This part takes torque from a servo motor's shaft into a gear's floating coupling. Datum: its inner end, away from the motor.

The shaft is 8 mm with a 2 x 2 key. Its shoulder bears on the part at 20.1 mm, and a screw with a 9.8 mm washer clamps the inner end.

A coupling ring lies on the part, then a cam and a washer: 12.7 mm in all, with 0.3 mm of end play wanted. A standard 22 x 1.2 circlip holds them. Ring and cam have 22.4 mm bores and must be free to shift 0.2 mm sideways. The ring's two lugs point to the inner end, at right angles to the key. They are 5.97 mm wide, with flanks held to ±0.012, 2.7 high, and reach from 13.5 to 17.2 mm radius.

Worst case 2.5 N m and 180 N of thrust, at up to 6,000 rpm in grease. Play at the lugs becomes backlash. Screw heads turn 2.4 mm beyond the inner end. Yearly need: 5,000.

The part is a sleeve with a driving flange, so I turn it from C45 bar and ream the 8 H7 bore in the same chucking, which keeps bore and neck concentric. The key stands 0.8 mm out of the shaft. At 2.5 N m it presses on about 0.8 x 20 mm with some 39 MPa, so the steel needs no hardening for it.

The neck is 22 mm, which leaves ring and cam their 0.2 mm all round. The flange is 38 mm across and 3.5 thick, deeper than the lugs reach. Its two slots are milled 6 mm wide, for 0.03 mm of play, with flanks held to ±0.012. With all four flanks of a lug and its slot at their tight limits, the lug would be 0.018 mm too wide, so a ring that binds is swapped for another at assembly. They start at 11.3 mm radius with 2 mm corners. The straight flank begins at 13.3, so a lug can slide in by 0.2 before it meets the corner.

The circlip groove, 21 mm across and 1.3 wide, starts at 16.4 mm. That gives the 0.3 mm of end play and leaves 2.4 mm of neck beyond it.

The model, in build123d:

```python
"""Hub. Keyed input hub with the driving flange of the Oldham coupling. Origin: its inner end; the keyway is on +x, the slots on y."""

from build123d import *

EDGE = 0.5  # chamfer of the bore's ends, the neck's end and the keyway's mouth
LEAD = 0.3  # chamfer of the flange's rims
HUB_END_Z = 7.5  # levels named _Z count from the gear's input face, 12.6 above the inner end
HUB_L = 20.1
HUB_D = 22
SHAFT_D = 8  # H7, for the motor shaft
KEY_W = 2  # DIN 6885 key 2 x 2
KEY_DEPTH = 1
KEY_CORNER_R = 0.1  # where its chamfer ends
HUB_FLANGE_D = 38
HUB_FLANGE_T = 3.5
CAM_FACE_Z = 2.9
LUG_W = 6
SLOT_START_R = 11.3  # in the hub's flange
SLOT_CORNER_R = 2
WASHER_T = 1
CIRCLIP_T = 1.2
CIRCLIP_GROOVE_D = 21  # DIN 471 groove for a 22 shaft
CIRCLIP_GROOVE_W = 1.3
HUB_Z = HUB_END_Z - HUB_L
CIRCLIP_Z = CAM_FACE_Z + WASHER_T


def section(*corners):
    """Half section (r, z) of a turned piece. A third number rounds that corner."""
    with BuildSketch(Plane.XZ) as sketch:
        Polygon(*[corner[:2] for corner in corners], align=None)
        for r, z, radius in (corner for corner in corners if len(corner) == 3):
            fillet(sketch.vertices().sort_by_distance((r, z, 0))[0], radius)
    return sketch.sketch


def hub_section():
    bore, neck, flange, groove, low = SHAFT_D / 2, HUB_D / 2, HUB_FLANGE_D / 2, CIRCLIP_GROOVE_D / 2, CIRCLIP_Z - HUB_Z + CIRCLIP_T - CIRCLIP_GROOVE_W
    return [(bore, EDGE), (bore + EDGE, 0), (flange - LEAD, 0), (flange, LEAD), (flange, HUB_FLANGE_T - LEAD), (flange - LEAD, HUB_FLANGE_T), (neck, HUB_FLANGE_T),
            (neck, low), (groove, low), (groove, low + CIRCLIP_GROOVE_W), (neck, low + CIRCLIP_GROOVE_W), (neck, HUB_L - EDGE), (neck - EDGE, HUB_L),
            (bore + EDGE, HUB_L), (bore, HUB_L - EDGE)]


with BuildPart() as hub:
    revolve(section(*hub_section()), Axis.Z)
    with BuildSketch():
        Rectangle(SHAFT_D / 2 + KEY_DEPTH, KEY_W, align=(Align.MIN, Align.CENTER))
    extrude(amount=HUB_L, mode=Mode.SUBTRACT)
    with BuildSketch(Plane.XY.offset(HUB_L)):
        with Locations((-EDGE, 0)):
            RectangleRounded(SHAFT_D / 2 + KEY_DEPTH + 2 * EDGE, KEY_W + 2 * EDGE, EDGE + KEY_CORNER_R, align=(Align.MIN, Align.CENTER))
    extrude(amount=-EDGE, taper=45, mode=Mode.SUBTRACT)
    with BuildSketch():
        with PolarLocations(HUB_FLANGE_D / 2, 2, 90):
            RectangleRounded(HUB_FLANGE_D - 2 * SLOT_START_R, LUG_W, SLOT_CORNER_R)
    extrude(amount=HUB_FLANGE_T, mode=Mode.SUBTRACT)

result = hub.part
```
